The navigation lidar of a warehouse tractor stands at the vehicle's highest point, where it may be knocked from the side, and needs a seat that also guards it. Datum is the lidar's axis at its base: 92 mm square, 0.8 kg, four M5 threads 60 mm apart in a square, a window that starts 45 mm up and looks all round, and cables that leave the rear. Below lies a steel plate with 12 mm pockets under the lidar's threads. It passes M5 screws at 124 mm across by 44 mm along, and has M4 threads 62 mm ahead of the axis, 38 and 62 mm to each side. 150 a year.

The guard must shield the lidar's body without shading its window. I fold a tray from 3 mm S235 with a cheek on each side, 44 mm above the floor. That ends 1 mm below the window.

The cheeks stand 77 mm from the axis. Between them and the lidar there is room for the M5 heads at 62 mm and the key that turns them. Front and rear stay open, so the cables leave straight to the back.

The floor is 154 mm long. The lidar is screwed to it from below, with the heads in the plate's pockets, so it comes off together with the tray. Four M5 screws hold the tray, and four M4 screws near the front edge keep that end down.

The cheeks' upper corners slope back by 20 mm, so a box slides over them instead of catching. Each cheek also has four raked slots. Laser cutting and two bends make the whole part.

CAD program (CadQuery, mm):

```python
"""Lidar cradle.

The origin is on the lidar's axis at the underside of the floor, 3 below the lidar's base; the front is -y, and z points up.
"""

import cadquery as cq

SIDES = (1, -1)  # left, right
CLEAR = {3: 3.4, 4: 4.5, 5: 5.5, 6: 6.6, 8: 9, 10: 11, 12: 13.5}  # ISO 273 clearance holes
BRACKET_T = 3
TUBE_D = 75
ARCH_Y = TUBE_D / 2
CRADLE_HALF = 77
CRADLE_Y0 = -42
CRADLE_Y1 = 112
CRADLE_H = 44
CRADLE_RAKE = 20
CRADLE_SCREWS, LIDAR_HOLES = (124, 44), 60
CRADLE_FRONT_SCREWS = [(k * x, -62) for k in SIDES for x in (38, 62)]


def holes(spots, d):
    return cq.Workplane("XY").pushPoints(spots).circle(d / 2).extrude(BRACKET_T)


def grid(at, pitch):
    return [(at[0] + i * pitch[0] / 2, at[1] + j * pitch[1] / 2) for i in (-1, 1) for j in (-1, 1)]


y0, y1, t = CRADLE_Y0 - ARCH_Y, CRADLE_Y1 - ARCH_Y, BRACKET_T
rise = [(y0, 0), (y1, 0), (y1, t + 8), (y1 - CRADLE_RAKE, t + CRADLE_H), (y0 + CRADLE_RAKE, t + CRADLE_H), (y0, t + 8)]

# space between the cheeks, with the inside radius of the bends
inside = (
    cq.Workplane("XY", origin=(0, (y0 + y1) / 2, t))
    .box(2 * CRADLE_HALF, y1 - y0 + 2, CRADLE_H + 1, centered=(True, True, False))
    .edges("|Y and <Z")
    .fillet(t)
)

cradle = (
    cq.Workplane("YZ")
    .polyline(rise)
    .close()
    .extrude(CRADLE_HALF + t, both=True)
    .edges("|Y and <Z")
    .fillet(2 * t)
    .cut(inside)
    .cut(holes(grid((0, 0), CRADLE_SCREWS) + grid((0, 0), (LIDAR_HOLES, LIDAR_HOLES)), CLEAR[5]))
    .cut(holes(CRADLE_FRONT_SCREWS, CLEAR[4]))
)

# raked slots
for k in SIDES:
    slots = (
        cq.Workplane("YZ")
        .pushPoints([((y0 + y1) / 2 + k * s, t + 27) for s in (32, 48)])
        .slot2D(24, 4, 90 + k * 25)
        .extrude(CRADLE_HALF + t, both=True)
    )
    cradle = cradle.cut(slots)

result = cradle
```
